The front of a benchtop machine's base holds the operator's controls, and this note is about that panel. Datum, in mm: centreline x 0, y 0 at the furthest forward it may come, bench z 0.

It meets the deck at y 88, with the deck's top at z 144 and its sides at x ±270. The frame behind it starts at y 68, with a cross member from y 73 whose underside, z 21.5, has M4 threads at x ±60 and ±180, y 79. Separate plates close the ends.

It carries three 19 mm push buttons, 37 deep; a 22 mm stop button with a 60 mm guard, 45 deep, which gets struck by hand; a rocker switch for a 28.5 x 22 cut-out, 26 deep; and a USB socket, 15 x 8, with M3 screws 28 apart. Buttons must be seen and hit from a chair. Rocker and socket must stay out of glue drips. It needs an earth stud. We make 300 a year.

The controls want two different faces: one that looks up at the operator, and one that drips can't reach. A single 1.5 mm steel sheet with four bends gives both, so I laser it, fold it and leave the ends open for their plates.

From the deck seam the profile runs flat for 24 mm, slopes down at about 35 degrees, drops as a 16 mm upright band and turns back under itself to z 20. The slope takes the buttons at x 34, 84 and 134, and the stop at x 211, apart from them. At 45 mm depth the stop's contacts still end ahead of the cross member. Rocker and USB socket sit in the undercut, sheltered by the nose above.

The inside bend radius is 3 mm. The bottom flange, 34 mm deep, lies under the cross member and takes four M4 screws from below, so none of them shows at the front. The earth stud sits in the same flange.

CAD program (CadQuery, mm):

```python
"""Front panel."""

import cadquery as cq

CLEAR = {3: 3.4, 4: 4.5, 5: 5.5, 6: 6.6, 8: 9}  # ISO 273 medium
SHEET = 1.5
BASE_W = 540
FOOT_H = 20
DECK_Z = 144
DECK_Y = 88  # seam between deck and front panel
NOSE = [(DECK_Y, DECK_Z), (64, DECK_Z), (0, 100), (0, 84), (52, FOOT_H), (DECK_Y - 2, FOOT_H)]  # outside of the front panel, y and z
NOSE_R = 3
FRAME_T = 12
CROSS_SCREW_X = (-180, -60, 60, 180)
BUTTON_X, BUTTON_HOLE, STOP_X, STOP_HOLE, SLOPE_AT = (34, 84, 134), 19.2, 211, 22.3, 0.58
USB_X, USB_CUT, USB_PITCH, ROCKER_X, ROCKER_CUT, UNDERCUT_AT = 84, (15, 8), 28, 177, (28.5, 22), 0.6
BED_L = 500
Y_BED_Y = 85
CROSS_Y = (Y_BED_Y - FRAME_T / 2, Y_BED_Y + BED_L + FRAME_T / 2)
NOSE_EARTH = (-148, 64)
RIGHT = (1, 0, 0)


def folded(corners, width, t, r):
    """Sheet that lies to the left of a line through the corners on the YZ plane, with every bend to the left at inner radius r, centred on the plane."""
    points = [cq.Vector(*p) for p in corners]
    ways = [(b - a).normalized() for a, b in zip(points, points[1:])]
    lefts = [cq.Vector(-w.y, w.x) for w in ways]
    other = [p + (a + b) * (t / (1 + a.dot(b))) for p, a, b in zip(points, [lefts[0], *lefts], [*lefts, lefts[-1]])]
    sheet = cq.Workplane("YZ").polyline([(p.x, p.y) for p in points + other[::-1]]).close().extrude(width / 2, both=True)
    for p, q in zip(points[1:-1], other[1:-1]):
        for corner, radius in ((p, r + t), (q, r)):
            sheet = sheet.edges(cq.selectors.NearestToPointSelector((0, corner.x, corner.y))).fillet(radius)
    return sheet


def on_nose(face, share, x):
    """A workplane on a face of the front panel, that share of the way down it."""
    (y0, z0), (y1, z1) = NOSE[face], NOSE[face + 1]
    origin = (x, y0 + share * (y1 - y0), z0 + share * (z1 - z0))
    return cq.Workplane(cq.Plane(origin, RIGHT, (0, z1 - z0, y0 - y1)))


SLOPE = on_nose(1, SLOPE_AT, 0)
USB, ROCKER = on_nose(3, UNDERCUT_AT, USB_X), on_nose(3, UNDERCUT_AT, ROCKER_X)
USB_SCREWS = [(side * USB_PITCH / 2, 0) for side in (-1, 1)]
NOSE_SCREWS = [(x, CROSS_Y[0]) for x in CROSS_SCREW_X]

panel = folded(NOSE, BASE_W, SHEET, NOSE_R)
panel = panel.copyWorkplane(SLOPE).pushPoints([(x, 0) for x in BUTTON_X]).hole(BUTTON_HOLE, SHEET)
panel = panel.copyWorkplane(SLOPE).pushPoints([(STOP_X, 0)]).hole(STOP_HOLE, SHEET)
usb_window = cq.Sketch().rect(*USB_CUT).vertices().fillet(1).reset()
panel = panel.copyWorkplane(USB).placeSketch(usb_window).cutBlind(-SHEET)
panel = panel.copyWorkplane(USB).pushPoints(USB_SCREWS).hole(CLEAR[3], SHEET)
panel = panel.copyWorkplane(ROCKER).rect(*ROCKER_CUT).cutBlind(-SHEET)
panel = (
    panel.copyWorkplane(cq.Workplane("XY", origin=(0, 0, FOOT_H)))
    .pushPoints([*NOSE_SCREWS, NOSE_EARTH])
    .circle(CLEAR[4] / 2)
    .cutBlind(SHEET)
)

result = panel
```
